- Carries the magnets of a brushless motor on its shaft and closes their magnetic circuit on the inside. The shaft itself is non-magnetic.
- Datum: the face of the shaft's 12 mm collar. From there the shaft is 10.03 mm across for 10 mm, then 9.98 mm up to 43.5 mm, where a bearing begins.
- Ten arc magnets, 40 mm long with a 10.1 mm inner radius, are glued on, from 2 to 42 mm. They need a stop to stand against.
- A thin sleeve with a 26 mm bore slides over them.
- Torque: 1.0 N m all day, 2.5 N m at starting, at up to 2,900 rpm.
- Dry inside a sealed housing. The rotor is balanced after assembly, so some metal must be free to drill.
- 500 a year.

Magnetism picks the material: it has to be a plain iron-like steel. I take free-cutting 11SMnPb30, because it turns fast and stays dry here.

The body is 20 mm across, which leaves 0.1 mm for glue under the magnets, and 5 mm of steel round the 10 mm bore. Half a magnet's flux, at most 1.3 T over 3.1 mm, spreads into those 5 mm at about 0.8 T, well below saturation.

The bore is reamed to H7 and grips only the shaft's first 10 mm. With the least interference, about 0.01 mm, the fit still holds roughly 12 N m, against 2.5. The rest of the bore slides, so pressing it on takes about a quarter of the force of a full-length fit, and the core is guided straight.

A flange at the collar end, 25.5 mm across and 2 mm thick, is the magnets' stop. It is smaller than the sleeve's bore and gives the metal for balancing. Bore and magnet seat are cut in one chucking, so the magnets run true.

The part in CadQuery (millimetres):

```python
"""Rotor core. z = 0 is the flange's face that the magnets stand on."""

import cadquery as cq

BREAK = 0.3  # broken edges
STACK_L = 40
CORE_D, CORE_BORE, CORE_FLANGE_D, CORE_FLANGE_L = 20, 10, 25.5, 2

core = (
    cq.Workplane("XY", origin=(0, 0, -CORE_FLANGE_L))
    .circle(CORE_FLANGE_D / 2)
    .extrude(CORE_FLANGE_L)
    .faces(">Z")
    .workplane()
    .circle(CORE_D / 2)
    .extrude(STACK_L)
    .faces(">Z")
    .workplane()
    .hole(CORE_BORE)
    .faces("<Z or >Z")
    .edges()
    .chamfer(BREAK)
)

result = core
```
